- Top plate of an air bearing carriage: it carries the load, forms the upper films and distributes air. 200 a year.
- Datum: carriage centre; x along travel, z up from the bearing plane.
- Aluminium guide wings: tops 11 µm below, y ±57 to ±93.5.
- Side plates, 185 mm long, hang on both edges, 8 µm off the wings.
- Air, 5 bar: in at the far edge (x 70, z 9), out at the near edge (x −70, z 9).
- Orifice inserts, 4 × 3.5 mm: six per wing at 30 mm pitch, y ±75.
- Seats at z 4: motor bar (y 9 to 31), stop dog (y −49), readhead bracket (y 48.5, adjustable ±0.7 from above). The magnet track reaches z 2.
- A cable duct fixes to the front end.
- Fixture: M5 at x ±50, y 0 and ±64.
- Loads: 400 N down; 520 N along x at the dog.
- 20 ± 2 °C, no lubricant. Top below z 33.

This plate serves two pairs of films at once: its underside forms the upper ones, and its width sets the gaps of the side ones.

- **6061-T6, like the guide.** A steel plate would shift the side gaps by 187 mm × 11 × 10⁻⁶ × 2 K = 4 µm out of 16. It is milled, ground, hard anodised and lapped.
- **187.016 mm wide,** which leaves 8 µm at each wing.
- **Two lands, 30 × 185 mm.** 400 N over 11,100 mm² is 0.036 MPa. Outside them, 1 mm steps vent the corners.
- **22 mm thick, relieved 4 mm between the lands** to clear the magnets. With 18 mm left, 400 N at mid-span bends it about 4.5 µm, under half the film.
- **Straight 4.2 mm drillings.** Two galleries feed the orifices. One cross drilling joins them, and a short one feeds the near side. They pass between the side screws.
- **Sunk heads.** Screws for bar and dog go in from above, and their heads stay below the fixture's face. Crosswise slots let the readhead be set from above.

CAD program (CadQuery, mm):

```python
"""Table."""

import cadquery as cq


class Thread:
    """An ISO thread and the holes that take its ISO 4762 screw."""

    def __init__(self, d, pitch, clearance, counterbore):
        self.d = d
        self.pitch = pitch
        self.clearance = clearance
        self.counterbore = counterbore


M2 = Thread(2, 0.4, 2.4, 4.2)
M2_5 = Thread(2.5, 0.45, 2.9, 5.2)
M4, M5 = Thread(4, 0.7, 4.5, 8), Thread(5, 0.8, 5.5, 10)
GUIDE_W = 187
GUIDE_H = 47
WING_T = 30
WING_Z = GUIDE_H - WING_T
FILM, SIDE_FILM = 0.011, 0.008  # gaps with the air off; 5 bar springs them to 14 um above, 10 below and 14 at the sides
CARRIAGE_L = 185
TABLE_W, TABLE_T, TABLE_Z, TABLE_CHAMFER = GUIDE_W + 2 * SIDE_FILM, 22, GUIDE_H + FILM, 0.5
RELIEF, TOP_LAND = 4, 30  # the table clears the track, and bears on a land over each wing
EXHAUST_DEPTH = 1
LOAD_X, LOAD_Y = 50, 64
SIDE_H = 51.5
SIDE_Z = WING_Z - FILM
SIDE_COLUMNS, SIDE_PITCH, SIDE_ROWS = 9, 20, (6.5, 16.5)  # rows above the table's underside
SIDE_PIN_D = 4
SIDE_PIN_X = (-50, 50)
ORIFICES = 6
ORIFICE_PITCH = 30
SEAT_D = 4
SEAT_DEPTH = 4.5
GALLERY_D = 4.2
GALLERY_L = 172
RISER_X = 70
PORT_DEPTH = 8
TABLE_GALLERY_Y, TABLE_GALLERY_Z = 75, 9
POLE_PITCH = 18
COIL_PITCH = POLE_PITCH * 4 / 3
BAR_SCREW_Y, BAR_SCREWS = 24, 5
STOP_Y = -49
DOG_SCREW_X = (-36, -4, 28)
SLOT_X, SLOT_PLAY, HEAD_Y = (-87.5, -67), 2, 48.5
SLOT_SINK = 11
HEAD_PLAY = 1
DUCT_H = 18
DUCT_SCREW_Y = 76.5
DUCT_SCREW_PITCH = 12
DUCT_Z = SIDE_Z + SIDE_H - DUCT_H / 2


def row(count, pitch, middle=0):
    return [middle + (i - (count - 1) / 2) * pitch for i in range(count)]


def grid(xs, ys):
    return [(x, y) for x in xs for y in ys]


def tapped(thread, length, depth=None):
    """Drill diameter, thread diameter, thread length and drill depth, as cboreHole takes them."""
    return round(thread.d - thread.pitch, 2), thread.d, length, depth or length + 3 * thread.pitch


def sunk(thread, thickness, sink):
    """Clearance, counterbore, sink and thickness, as cboreHole takes them."""
    return thread.clearance, thread.counterbore, sink, thickness


SIDE_X = row(SIDE_COLUMNS, SIDE_PITCH)
OPEN = 10  # an open pocket runs out so far past the edge
LAND_Y = row(2, TOP_LAND, TABLE_GALLERY_Y)
SLOTS = [(x, HEAD_Y) for x in SLOT_X]
PIN_HOLE = (SIDE_PIN_D - 0.2, SIDE_PIN_D - 0.02, 6.5, 8)

# workplanes on the table's faces, with their normals outward
underside = cq.Workplane(cq.Plane(origin=(0, 0, 0), xDir=(1, 0, 0), normal=(0, 0, -1)))
top = cq.Workplane("XY", origin=(0, 0, TABLE_T))
near = cq.Workplane("XZ", origin=(0, -TABLE_W / 2, 0))
far = cq.Workplane("ZX", origin=(0, TABLE_W / 2, 0))  # points are (z, x)
front = cq.Workplane("ZY", origin=(-CARRIAGE_L / 2, 0, 0))  # points are (z, y)
rear = cq.Workplane("YZ", origin=(CARRIAGE_L / 2, 0, 0))

table = (
    cq.Workplane("XY")
    .box(CARRIAGE_L, TABLE_W, TABLE_T, centered=(True, True, False))
    .faces(">Z").edges().chamfer(TABLE_CHAMFER)
)

# relief, exhausts and screw slots, from the underside
table = (
    table.copyWorkplane(cq.Workplane("XY"))
    .rect(CARRIAGE_L + 2 * OPEN, 2 * LAND_Y[0]).cutBlind(RELIEF)
    .pushPoints([(0, side * (LAND_Y[1] + OPEN)) for side in (-1, 1)])
    .rect(CARRIAGE_L + 2 * OPEN, 2 * OPEN).cutBlind(EXHAUST_DEPTH)
    .pushPoints(SLOTS)
    .slot2D(M2_5.clearance + HEAD_PLAY, M2_5.clearance, 90).cutBlind(TABLE_T - SLOT_SINK + 0.5)
)

# head slots
table = (
    table.copyWorkplane(top)
    .pushPoints(SLOTS)
    .slot2D(M2_5.counterbore + SLOT_PLAY, M2_5.counterbore, 90).cutBlind(-SLOT_SINK)
)

# insert seats
table = (
    table.copyWorkplane(underside)
    .pushPoints(grid(row(ORIFICES, ORIFICE_PITCH), (-TABLE_GALLERY_Y, TABLE_GALLERY_Y)))
    .cboreHole(SEAT_D - 0.1, SEAT_D, SEAT_DEPTH, TABLE_GALLERY_Z)
)

# galleries
table = (
    table.copyWorkplane(rear)
    .pushPoints(grid((-TABLE_GALLERY_Y, TABLE_GALLERY_Y), [TABLE_GALLERY_Z]))
    .cboreHole(*tapped(M5, PORT_DEPTH, GALLERY_L))
)

# cross gallery
table = (
    table.copyWorkplane(far)
    .pushPoints([(TABLE_GALLERY_Z, RISER_X)])
    .hole(GALLERY_D, TABLE_W / 2 + TABLE_GALLERY_Y + 3)
)

# near feed, side plate and pins
table = (
    table.copyWorkplane(near)
    .pushPoints([(-RISER_X, TABLE_GALLERY_Z)])
    .hole(GALLERY_D, TABLE_W / 2 - TABLE_GALLERY_Y + 3)
    .pushPoints(grid(SIDE_X, SIDE_ROWS))
    .cboreHole(*tapped(M4, 8.5))
    .pushPoints(grid(SIDE_PIN_X, SIDE_ROWS[:1]))
    .cboreHole(*PIN_HOLE)
)

# load, coil bar and dog
table = (
    table.copyWorkplane(top)
    .pushPoints(grid((-LOAD_X, LOAD_X), row(3, LOAD_Y)))
    .cboreHole(*tapped(M5, 10))  # ISO metric M5, for the user's chuck or fixture
    .pushPoints(grid(row(BAR_SCREWS, COIL_PITCH), [BAR_SCREW_Y]))
    .cboreHole(*sunk(M4, TABLE_T - RELIEF, 5))
    .pushPoints(grid(DOG_SCREW_X, [STOP_Y]))
    .cboreHole(*sunk(M4, TABLE_T - RELIEF, 5))
)

# far side plate and pins
table = (
    table.copyWorkplane(far)
    .pushPoints(grid(SIDE_ROWS[:1], SIDE_X))
    .cboreHole(*tapped(M4, 8.5))
    .pushPoints(grid(SIDE_ROWS[:1], SIDE_PIN_X))
    .cboreHole(*PIN_HOLE)
)

# duct
table = (
    table.copyWorkplane(front)
    .pushPoints(grid(row(2, DUCT_SCREW_PITCH, DUCT_Z - TABLE_Z), (-DUCT_SCREW_Y, DUCT_SCREW_Y)))
    .cboreHole(*tapped(M2, 5.5))
)

result = table
```
